Please close the open back of a machine frame. Heights are from the floor, widths from the middle. The opening lies between two walls, each 20 mm thick, whose outer faces are at ±475. Their rear edges have M6 threads at ±465, at heights of 90, 330, 570 and 810. The cover may reach from 12 to 878 mm; a top cover overhangs the rear edges by 3 mm there and should end flush with it.

A 2.2 kW fan-cooled motor lies across the frame at a height of 343, from −23 to +367, its casing 134 mm inside the opening. It needs air, and fingers must not reach it. Operators hang a hand pendant on the cover by its magnet and lean on it now and then. Grinding dust is about. It comes off for service. Sixty a year.

The magnet rules out aluminium and plastic, so the cover is DC01 steel sheet. At 3 mm it ends flush with the top cover's overhang. It stays flat, 950 by 866 mm, and needs only the laser.

Eight holes of 6.6 mm match the threads in the walls, so eight M6 screws free the whole back for service.

The air slots sit behind the motor only: three columns at 30, 180 and 330 mm, in nine rows from 230 to 390 mm high. Each slot is 120 by 8 mm, and the 27 together open about 255 cm². At 8 mm wide they stop a finger long before the motor, 134 mm inside. The rest of the sheet stays closed against dust and leaves a plain area for the pendant.

The model, in CadQuery:

```python
"""Rear cover."""

import cadquery as cq

HALF_W = 475
WALL_T = 20
TOP_Z = 878
FOOT_T = 12
COVER_T = 3
COVER_SCREW_Y = HALF_W - WALL_T / 2
REAR_SCREWS_Z = (90, 330, 570, 810)
VENT_L, VENT_W = 120, 8
VENTS = [(y, z) for y in (30, 180, 330) for z in range(230, 391, 20)]
CLEARANCE = {4: 4.5, 5: 5.5, 6: 6.6, 8: 9, 10: 11, 12: 13.5, 16: 17.5}
REAR_COVER_HOLES = [(s * COVER_SCREW_Y, z) for z in REAR_SCREWS_Z for s in (-1, 1)]

cover = (
    cq.Workplane("XY")
    .center(0, (FOOT_T + TOP_Z) / 2)
    .rect(2 * HALF_W, TOP_Z - FOOT_T)
    .extrude(COVER_T)
    .edges("|Z")
    .fillet(2)
)
screw_holes = (
    cq.Workplane("XY")
    .pushPoints(REAR_COVER_HOLES)
    .circle(CLEARANCE[6] / 2)
    .extrude(COVER_T)
)
vents = cq.Workplane("XY").pushPoints(VENTS).slot2D(VENT_L, VENT_W).extrude(COVER_T)

result = cover.cut(screw_holes).cut(vents)
```
